This part carries a 0.9 kg servo motor in line with a ball screw, against 1.9 N m of peak torque, and surrounds the coupling between them. From the face of the bearing plate, with the axis 41 mm above the machine bed, a centring rim of 46 mm diameter with screw heads behind it stands out 9.2 mm, the screw ends at 28 mm, and the coupling, 29 mm in diameter, lies from 14 to 47 mm with clamp screws reached from above at 19.5 and 41.5 mm. The plate has four M4 threads on a 70 mm circle at 45 degrees; the motor is 60 mm square with a 50 mm pilot 3 mm long, four M5 screws on the same circle and a shaft 30 mm long; a plastic lid covers the coupling from above, and its two M3 screws, 29.5 mm from the plate and 26 mm to either side of the axis, reach 7 mm into the part; the part must stay between the bed and 78 mm up, and 1,000 a year are wanted.

The two centring bores have to share an axis. I mill the bracket from a 6061-T6 block and finish them while it is still solid, then open the window.

A length of 60 mm leaves 2 mm between screw end and motor shaft. The plate end has a 46 mm recess 10 mm deep, and the motor end a 50 mm seat 4 mm deep. A 31 mm bore lets the coupling through.

The window is 33 mm long and reaches both clamp screws. Above and below, it is cut away over the full width, which exposes the seats of the four M4 screws. Each lines up with an M5 motor thread, so a long key passes through that thread to tighten it.

Between the end walls stay two side walls 10 x 28 mm and a 2 mm floor. The motor's weight stresses them by less than 1 MPa; they are that thick for stiffness and for the lid's M3 threads.

CAD program (OpenSCAD, mm):

```openscad
// Motor bracket. x = 0 is the face that lies on the bearing plate.

$fn = 96;
eps = 0.01;

PITCH = 0.5;      // M3
TAP_DRILL = 2.5;  // M3
CLEARANCE = 4.5;  // M4
DRILL_POINT = 140;
TAP_RUNOUT = 3;  // pitches drilled beyond a blind thread
LEAD_IN = 0.5;
AXIS_Z = 41;
CENTRE = [[0, AXIS_Z]];
CORNER_CHAMFER = 2;
RETAINER_D = 46;
BRACKET_L = 60;
BRACKET_W = 62;
BRACKET_H = 63;
BRACKET_Z0 = 10;
WINDOW_X0 = 13;
WINDOW_L = 33;
WINDOW_Z = 51;
BELLY_Z = 23;
WINDOW_X = WINDOW_X0 + WINDOW_L / 2;
TROUGH_W = 42;
TROUGH_Z = 25;
TROUGH_R = 6.5;
BRACKET_BORE = 31;
RECESS_DEPTH = 10;
LID_THREAD = 8.5;
LID_SCREW_Y = 26;
MOTOR_PCD = 70;
PILOT_D = 50;
PILOT_DEPTH = 4;

// Places (y, z) on a face at x that looks along way * x.
module on_x(x, way, points) {
    for (p = points)
        translate([x, p[0], p[1]])
            rotate([0, 90 * way, 0])
                children();
}

// Places (x, y) on an upward face at z.
module on_z(z, points) {
    for (p = points)
        translate([p[0], p[1], z])
            children();
}

// Four places (y, z) at 45 degrees on a bolt circle about the screw.
function bolt_square(pcd, z = AXIS_Z) =
    let (half = pcd / 2 / sqrt(2))
    [for (s = [[-1, 1], [1, 1], [1, -1], [-1, -1]]) [s[0] * half, z + s[1] * half]];

function point_length(d) = d / 2 / tan(DRILL_POINT / 2);

// The hole forms start at z = 0 and go down.
module hole(d, depth) {
    translate([0, 0, -depth])
        cylinder(d = d, h = depth + eps);
}

module stepped(d, depth, core, core_depth) {
    rotate_extrude()
        polygon([[0, eps], [d / 2, eps], [d / 2, -depth], [core / 2, -depth],
                 [core / 2, -core_depth], [0, -core_depth - point_length(core)]]);
}

module tapped(d, depth) {
    stepped(d, depth, TAP_DRILL, depth + TAP_RUNOUT * PITCH);
}

// A flat-bottomed seat with a lead-in.
module bored(d, depth) {
    rotate_extrude()
        polygon([[0, eps], [d / 2 + LEAD_IN, eps], [d / 2 + LEAD_IN, 0],
                 [d / 2, -LEAD_IN], [d / 2, -depth], [0, -depth]]);
}

// The section across x, drawn in y and z.
module section() {
    translate([0, BRACKET_Z0 + BRACKET_H / 2])
        hull() {
            square([BRACKET_W, BRACKET_H - 2 * CORNER_CHAMFER], center = true);
            square([BRACKET_W - 2 * CORNER_CHAMFER, BRACKET_H], center = true);
        }
}

difference() {
    rotate([90, 0, 90])
        linear_extrude(BRACKET_L)
            section();

    // window and belly
    translate([WINDOW_X0, -BRACKET_W / 2 - eps, WINDOW_Z])
        cube([WINDOW_L, BRACKET_W + 2 * eps, BRACKET_H]);
    translate([WINDOW_X0, -BRACKET_W / 2 - eps, BELLY_Z - BRACKET_H])
        cube([WINDOW_L, BRACKET_W + 2 * eps, BRACKET_H]);

    // trough
    translate([WINDOW_X, 0, TROUGH_Z])
        linear_extrude(WINDOW_Z - TROUGH_Z + eps)
            offset(r = TROUGH_R)
                square([WINDOW_L - 2 * TROUGH_R, TROUGH_W - 2 * TROUGH_R], center = true);

    on_x(0, -1, CENTRE) hole(BRACKET_BORE, BRACKET_L + eps);
    on_x(0, -1, CENTRE) bored(RETAINER_D, RECESS_DEPTH);
    on_x(BRACKET_L, 1, CENTRE) bored(PILOT_D, PILOT_DEPTH);  // H7, for the 60 mm servo flange

    on_x(0, -1, bolt_square(MOTOR_PCD)) hole(CLEARANCE, WINDOW_X);
    // M5; a key reaches the bracket's screws through them
    on_x(BRACKET_L, 1, bolt_square(MOTOR_PCD)) hole(5, BRACKET_L - WINDOW_X);

    on_z(WINDOW_Z, [for (s = [-1, 1]) [WINDOW_X, s * LID_SCREW_Y]]) tapped(3, LID_THREAD);
}
```
